A hirer locks each folding arm of our spraying drone with one finger, often in wet gloves. This lever does the locking.

It turns on the end of a link 12 mm wide, on an M4 bolt; that bolt's axis is the datum. Toward the hub, a round groove of 3.7 mm radius is centred 9.5 mm away and 1.3 mm higher. In it, the ends of two M5 screws stand 12.5 mm from the datum, 9.5 mm to either side of the middle. The link pulls the lever toward the hub, and so presses it on them.

Away from the hub lies the arm's sleeve, its top 11.5 mm below the datum. Under the groove the arm has a shelf, 2.4 mm below the datum. From 6.5 mm on the hub side of the datum it slopes down at 30 degrees, as a ramp for the lever, and ends 0.5 mm past the datum. The pull is 280 N when shut and 660 N at dead centre. It should open with 30 N at most and must not flap when open. Allow 24 mm of width. We need 1,800 a year, proof against spray chemicals.

The groove lies 1.3 mm above the pin, so the lever goes past centre and the link's pull holds it down. Its heel, 11.5 mm below the pin, lands on the sleeve and ends the travel.

The nose has a 3.5 mm radius, to roll in the 3.7 mm groove. The body is 24 mm wide with a 13.4 mm slot for the link. That leaves two 5.3 mm cheeks, each behind one of the screws. The slot gives 0.7 mm on each side of the link, room for a wave washer whose friction stops the flapping.

The finger end is 39 mm from the pin and turns up clear of the sleeve. Opening is hardest partway to dead centre, where the link pulls with about 580 N, 0.6 mm from the nose's centre. Friction of 0.2 on the 2 mm radius of the bolts and the 3.5 mm of the nose adds 1.1 mm to that arm: 580 N x 1.7 mm = 0.99 N m. The lever rocks on its nose, 48 mm from the finger end, so the finger needs 21 N.

It is milled from 6061-T6: profiled and drilled from the side, faced to width, then slotted. Hard anodising protects the nose.

CAD program (FreeCAD, mm):

```python
"""Latch lever."""

import FreeCAD as App
import Part
from FreeCAD import Vector

EAR_W = 24
SLEEVE_D = 45
LINK_PIN = (-7, 34)
LINK_SPAN = 28.5
LINK_W = 12
LATCH_PIN_D = 4
NOSE_AT, NOSE_R, LEVER_SLOT = (-9, 1.3), 3.5, 14  # the nose stands 1.3 past the line of the pins: going over centre stretches the latch 0.14
LEVER_GAP = 0.7  # each side of the link, for the wave washers that keep the open lever from flapping
LEVER_PIN = (LINK_PIN[0] + LINK_SPAN, LINK_PIN[1])


heel, back, chin = SLEEVE_D / 2 - LEVER_PIN[1], NOSE_AT[1] + NOSE_R, NOSE_AT[1] - NOSE_R
side = [Vector(x, -EAR_W / 2, z) for x, z in [(NOSE_AT[0], chin), (-6, chin), (10, heel), (21, heel), (28, -1), (39, 4), (39, 7), (29, 7), (21, back), (NOSE_AT[0], back)]]
nose = Part.Arc(side[-1], Vector(NOSE_AT[0] - NOSE_R, -EAR_W / 2, NOSE_AT[1]), side[0]).toShape()
profile = Part.Wire(Part.makePolygon(side).Edges + [nose])
part = Part.Face(profile).extrude(Vector(0, EAR_W, 0))

# round the corners between nose and tip, then the tip
across = [e for e in part.Edges if e.BoundBox.YLength > EAR_W - 0.1]
part = part.makeFillet(5, [e for e in across if NOSE_AT[0] + 0.1 < e.CenterOfMass.x < 39 - 0.1])
across = [e for e in part.Edges if e.BoundBox.YLength > EAR_W - 0.1]
part = part.makeFillet(1, [e for e in across if e.CenterOfMass.x > 39 - 0.1])

pin_hole = Part.makeCylinder(LATCH_PIN_D / 2 + 0.05, EAR_W + 2, Vector(0, -EAR_W / 2 - 1, 0), Vector(0, 1, 0))
slot_w = LINK_W + 2 * LEVER_GAP
slot = Part.makeBox(40, slot_w, 40, Vector(LEVER_SLOT - 40, -slot_w / 2, -20))
part = part.cut(pin_hole).cut(slot)

result = part
Part.show(result)
```
